A wheelchair's seat and backrest use the same cushion, and each needs a stiff base: 600 a year.

- Finished cushion: 420 mm square, corners of 34 mm radius, covered in 1 mm cloth that wraps round the base's edge.
- It rests on two bars, each 30 mm wide, 262 mm apart. M6 screws come up through them, 300 mm apart, into tee nuts with an 8 mm barrel and a 19 mm flange.
- The foam on top has 16 hollows, 80 mm square, in a 4 × 4 grid of 97 mm pitch. Each must breathe when someone sits down.
- Load: a 100 kg user, at worst all in the middle between the bars.
- Indoors, with damp from cleaning.

Tee nuts, glue and a wrapped cover all suit wood, and a flat board needs no tool at this volume. I rout it from plywood on the vacuum table.

It measures 418 mm square with 33 mm corners, which leaves the cloth its 1 mm all round. The thickness is 6.5 mm. With all 981 N on the middle of the 262 mm span, the moment is 64 N m and the stress 64,000 / 2943 = 22 MPa. Birch plywood breaks at about 50 MPa along its face grain but at about 30 across it, and damp and long sitting take about a third off both: 33 is enough, 20 is not. So the sheet is birch with exterior glue, and each board is cut with its face grain running from bar to bar.

Four 8 mm holes take the tee nuts. Sixteen more, also 8 mm, vent the hollows. Each vent is shifted 20 mm outward from its hollow's middle, across the bars' direction. Left in the middle, the outer ones would be about half covered by the bars; shifted, they open clear of them and still lie inside their hollows.

The part in build123d (millimetres):

```python
"""Cushion board."""

import math
from build123d import *

SEAT_BARS = (107, 369)
CUSHION = 420
CUSHION_R = 34
CLOTH = 1
BOARD_PLY = 6.5
FOAM_CORE, FOAM_CORE_PITCH, FOAM_CORES, BOARD_VENT = (80, 32), 97, 4, 8  # cored from below, each hollow vented through the board
CUSHION_BOLTS = (SEAT_BARS[1] - SEAT_BARS[0], 300)


def discs(centres, diameter):
    return [Face(Wire.make_circle(diameter / 2, Plane((*c, 0)))) for c in centres]


TEE_NUTS = [(a * CUSHION_BOLTS[0] / 2, b * CUSHION_BOLTS[1] / 2) for a in (-1, 1) for b in (-1, 1)]
CORE_PLACES = [(p.position.X, p.position.Y) for p in GridLocations(FOAM_CORE_PITCH, FOAM_CORE_PITCH, FOAM_CORES, FOAM_CORES)]

with BuildPart() as board:
    with BuildSketch():
        RectangleRounded(CUSHION - 2 * CLOTH, CUSHION - 2 * CLOTH, CUSHION_R - CLOTH)
        add(discs(TEE_NUTS, 8), mode=Mode.SUBTRACT)
        add(discs([(math.copysign(abs(x) + FOAM_CORE[0] / 4, x), y) for x, y in CORE_PLACES], BOARD_VENT), mode=Mode.SUBTRACT)
    extrude(amount=BOARD_PLY)

result = board.part
```
